Staff see the inner face of a steriliser's door each time they unload. A liner closes this face round the sealing plate and carries the plastic door cover. Datum: the plate's axis, with x away from the hinge, z up, and depth from the stays' rear faces.

- Stays: M4 threads at x ±66, z ±88.
- Cover: M4 threads at x -171 and 122, z ±158. Moulding shrinkage may shift each by 0.8 mm along the line to their common middle.
- Cover's edge: x -185.7 at the hinge side, z ±172.7, and an arc of 472.2 mm radius about x -307.
- Hinge lug: fixed to the cabinet, 26 mm wide and 64 mm high over its bushes, about a pin at x -158. The door turns 104° round it.
- A 36 mm adjuster passes through on the axis.
- The sealing plate's back comes within 1.5 mm of the stays' faces.
- Steam, and wiping with ethanol.
- 2,000 a year.

Only 1.5 mm lies between the stays and the sealing plate at its nearest, so the liner is flat 1 mm sheet, which leaves 0.5 mm. A 1.5 mm sheet would touch. I use 304 stainless, polished: steam and ethanol don't attack it, and it wipes clean.

The outline keeps 0.7 mm inside the cover's edge, so no sheet edge stands out. Its edges are brushed because hands meet them.

At the hinge a notch 66 mm high runs in to x -143, 2 mm past the lug. It is open at the door's edge, since the lug sweeps out that way as the door turns; a closed window would stop it.

The adjuster's hole is 44 mm, with 4 mm to spare all round. The stays get round 4.5 mm holes, which locate the liner. The cover's four holes are slots of 6 × 4.5 mm that point to their middle. They give an M4 screw 1 mm either way, more than the 0.8 mm of shrinkage.

The part in CadQuery (millimetres):

```python
"""Door liner. x and z are the brief's; y runs toward the chamber of the shut door, and the stays' rear faces lie at y -21."""

import math

import cadquery as cq

SKIN = 1
HALF = 173
EDGE_X, EDGE_R, EDGE_GAP = 168, 475, 2.5  # the arc between door and fascia
DOOR_LEFT, LINER_Y = -186, -20
LINER_SCREWS = [(x, z) for x in (-171, 122) for z in (-158, 158)]
SCREW_SLOT = (6, 4.5)  # under the M4 heads that hold a moulding to sheet
HINGE_X = -158
LUG_R = 13
BAR_Z = 32
STAYS_X = (-66, 66)
STAY_HOLES = (-88, 88)
STAY_SCREWS = [(x, z) for x in STAYS_X for z in STAY_HOLES]
ADJUSTER_D = 36


def front_plane(y):
    """Sketch x and y are x and z; it extrudes toward -y, to the stays."""
    return cq.Workplane("XZ", origin=(0, y, 0))


def shrink_slots(body, spots):
    """Slots for the screws of a moulding; they point to its middle, the way it shrinks."""
    middle_x = sum(x for x, z in spots) / len(spots)
    middle_z = sum(z for x, z in spots) / len(spots)
    for x, z in spots:
        angle = math.degrees(math.atan2(middle_z - z, middle_x - x))
        body = body.pushPoints([(x, z)]).slot2D(*SCREW_SLOT, angle).cutBlind(SKIN)
    return body


edge_r = EDGE_R - EDGE_GAP - 1
corner_x = EDGE_X - EDGE_R + math.sqrt(edge_r**2 - (HALF - 1) ** 2)

hinge_notch = (
    front_plane(LINER_Y)
    .center(DOOR_LEFT, 0)
    .rect(2 * (HINGE_X + LUG_R + 2 - DOOR_LEFT), 2 * BAR_Z + 2)
    .extrude(SKIN)
    .edges("|Y")
    .fillet(2)
)

liner = (
    front_plane(LINER_Y)
    .moveTo(DOOR_LEFT + 1, 1 - HALF)
    .lineTo(corner_x, 1 - HALF)
    .threePointArc((EDGE_X - EDGE_R + edge_r, 0), (corner_x, HALF - 1))
    .lineTo(DOOR_LEFT + 1, HALF - 1)
    .close()
    .extrude(SKIN)
    .cut(hinge_notch)
    .pushPoints([(0, 0)])
    .circle(ADJUSTER_D / 2 + 4)
    .cutBlind(SKIN)
    .pushPoints(STAY_SCREWS)
    .circle(2.25)
    .cutBlind(SKIN)
)
liner = shrink_slots(liner, LINER_SCREWS)

result = liner
```
